- Joins a 25 kg take-out robot to the bracket on a moulding press. 200 a year.
- Datum: the middle of the bracket's screw pattern; x along the robot.
- Bracket below: four M10 screws at (±50, ±55) mm, coming up from underneath, and two 8 mm dowels at (-50, -20) and (50, 20).
- Above lies a base plate, 10 mm thick and 189 mm wide, from x = -206 to 257. It has M6 threads at (-145.5, ±68) and (134.5, ±68).
- The drive's casing stands on the base plate. Its M6 threads, reached through clearance holes in the base, are at (-80, -75), (-80, -3), (81, -75) and (81, -3).
- The robot's cover ends level with the base's underside and must hang at least 8 mm above the bracket.
- The arm swings with up to 30 N m, day and night.

Everything here is a flat pattern of holes between two flat faces, so a plate will do. I take 10 mm S235. The M10 screws get a thread as long as their diameter, which I wouldn't trust to aluminium under a load that reverses all day, and the cover hangs 10 mm clear of the bracket.

The outline, 350 x 170 mm with R8 corners, is cut on the laser. It covers all the screws and stays 9.5 mm inside the base on both long sides. The two casing screws at y = -75 set the width. A plate 164 mm wide is too narrow for them: they sit 7 mm from its edge, and their countersinks, 13.4 mm across, leave only 0.3 mm of metal there, which laser and jig can't hold. At 170 mm, 3.3 mm is left. The holes are drilled in a jig, and the two for the dowels reamed to 8 mm.

The underside must lie flat on the bracket, so all eight M6 screws are countersunk from below; their heads take 3.7 of the 10 mm. Four of them pass on through the base into the casing, and clamp foot, base and drive in one stack.

The part in build123d (millimetres):

```python
"""Foot plate. The middle of the bracket's screw pattern lies at x = 210.5, y = 0; z = 0 is the underside, on the bracket."""

from collections import namedtuple
from build123d import *

PITCH = {2: 0.4, 2.5: 0.45, 3: 0.5, 4: 0.7, 5: 0.8, 6: 1, 8: 1.25, 9.73: 0.907, 10: 1.5, 12: 1}  # 9.73 is G1/8, 12 is M12 x 1
CLEARANCE = {2: 2.4, 2.5: 2.9, 3: 3.4, 4: 4.5, 5: 5.5, 6: 6.6, 8: 9}
COUNTERBORE = {3: (6, 3.5), 4: (8, 4.5), 5: (10, 5.5)}
COUNTERSINK = 2.24  # head of ISO 10642, in screw diameters
UP = (0, 0, 1)
FAR = (0, 1, 0)
Holes = namedtuple("Holes", "kind size at way depth through run_out", defaults=(False, 2))


def corners(dx, dy, z, x=0, y=0):
    return [(x + i * dx, y + j * dy, z) for i, j in ((1, 1), (-1, 1), (-1, -1), (1, -1))]


AXIS_Y, AXIS_Z = -39, 90
FOOT_X, FOOT_L, FOOT_W, FOOT_T, FOOT_R = 205, 350, 170, 10, 8  # the width leaves 3.3 outside the casing screws' countersinks
BASE_T = 10
BASE_TOP = FOOT_T + BASE_T
GEAR_W = 12
HOUSING_X = 36
HOUSING_L = 58
RING_X, RING_RECESS = HOUSING_X + HOUSING_L, 3
RING_L = GEAR_W + 2 * RING_RECESS
FLANGE_X = RING_X + RING_L
FLANGE_L = 11
CASING_X = FLANGE_X + FLANGE_L
CASING_L = 175
CASING_DROP = AXIS_Z - BASE_TOP
CASING_FEET, CASING_FOOT_SCREW = (7.5, CASING_L - 6.5), 36
CASING_FOOT_TAPS = Holes("tap", 6, [(k * CASING_FOOT_SCREW, -CASING_DROP, z) for z in CASING_FEET for k in (-1, 1)], FAR, 13)
CASING_BOLTS = [(CASING_X + z, AXIS_Y + x, 0) for x, _, z in CASING_FOOT_TAPS.at]
FOOT_CASING = Holes("csink", 6, CASING_BOLTS, UP, FOOT_T, True)
FOOT_SCREWS = Holes("csink", 6, corners(FOOT_L / 2 - 35, FOOT_W / 2 - 17, 0, FOOT_X), UP, FOOT_T, True)
MOUNT_X, MOUNT_DX, MOUNT_DY, MOUNT_DOWEL_Y = CASING_X + CASING_L / 2, 50, 55, 20  # four M10 and two dowels for the bracket on the press
FOOT_MOUNT = [
    Holes("tap", 10, corners(MOUNT_DX, MOUNT_DY, 0, MOUNT_X), UP, FOOT_T, True),
    Holes("ream", 8, [(MOUNT_X + k * MOUNT_DX, k * MOUNT_DOWEL_Y, 0) for k in (-1, 1)], UP, FOOT_T, True),
]
HANGING = (Align.CENTER, Align.CENTER, Align.MAX)


def mouths(holes, sunk=0):
    """A place at each hole's mouth, with z pointing out of it."""
    way = Vector(holes.way)
    return [Plane(Vector(p) + way * sunk, z_dir=-way).location for p in holes.at]


def drill(*tables):
    for h in tables:
        with Locations(*mouths(h)):
            Cylinder((h.size if h.kind in ("drill", "flat", "ream", "bore", "tap") else CLEARANCE[h.size]) / 2, h.depth, align=HANGING, mode=Mode.SUBTRACT)
            if h.kind == "tap" and not h.through:
                Cylinder((h.size - PITCH[h.size]) / 2, h.depth + h.run_out * PITCH[h.size], align=HANGING, mode=Mode.SUBTRACT)
            if h.kind == "cbore":
                Cylinder(COUNTERBORE[h.size][0] / 2, COUNTERBORE[h.size][1], align=HANGING, mode=Mode.SUBTRACT)
            if h.kind == "csink":
                Cone(h.size / 2, COUNTERSINK * h.size / 2, (COUNTERSINK - 1) * h.size / 2, align=HANGING, mode=Mode.SUBTRACT)


with BuildPart() as foot:
    with BuildSketch():
        with Locations((FOOT_X, 0)):
            RectangleRounded(FOOT_L, FOOT_W, FOOT_R)
    extrude(amount=FOOT_T)
    drill(FOOT_CASING, FOOT_SCREWS, *FOOT_MOUNT)

result = foot.part
```
